Cold spill from a drinking fountain's basin leaves through this part, and on the way it cools the incoming supply. Heights are from its lower end.

- Top: it is silver-brazed into a 31.9 mm hole in the copper drain mouth, whose inner floor is at 470.6 mm.
- Bottom: a 1-1/4 in (31.75 mm) slip-joint trap.
- A supply coil with a 31.85 mm bore is soldered round it from 197 to 459 mm. Heat must pass readily from the supply into the spill.
- It passes a grommet with a 32 mm bore at 175 mm.
- Waste from the condenser arrives horizontally from the rear at 45 mm, in a 12.7 mm copper tube.
- It carries about 1.8 L/min of spill at 10 °C plus warm waste, without pressure.
- 3,000 a year.

Copper suits all three jobs here: it conducts heat to the spill, takes solder and can be drawn to the trap's size. A straight length of 31.75 × 0.9 mm tube therefore needs only sawing and one drilled hole.

The tube is 470.6 mm long, so its upper rim ends level with the mouth's floor and water runs over it and down the wall. The outside stays plain along its whole length. The supply coil can slide on, the grommet fits, and the lower end serves directly as the trap's tailpiece.

The side hole is 12.8 mm, which leaves 0.1 mm on the diameter for braze round the 12.7 mm branch. It goes through the rear wall only. Its lower edge is 38.6 mm above the end, and the trap's nut and washer have that length to grip.

The model, in FreeCAD:

```python
"""Drain tube."""

import FreeCAD as App
import Part
from FreeCAD import Vector

DECK = 639
TOP_T = 0.91
DRAIN = Vector(-134, -24, DECK - 24)
WASTE_D, WASTE_WALL, WASTE_END = 31.75, 0.9, 125
BRANCH_D = 12.7
BRANCH_Z = 170
WASTE_GAP = 3.4
MOUTH_H = 16
MOUTH_T = 0.91
MOUTH_Z = DRAIN.z - TOP_T - WASTE_GAP - MOUTH_H
BRIDGE_Z = MOUTH_Z + MOUTH_T

tube = Part.makeCylinder(WASTE_D / 2, BRIDGE_Z - WASTE_END).cut(
    Part.makeCylinder(WASTE_D / 2 - WASTE_WALL, BRIDGE_Z - WASTE_END)
)

branch_hole = Part.makeCylinder(
    (BRANCH_D + 0.1) / 2,
    WASTE_D / 2,
    Vector(0, WASTE_D / 2 + 1, BRANCH_Z - WASTE_END),
    Vector(0, -1, 0),
)

result = tube.cut(branch_hole)
Part.show(result)
```
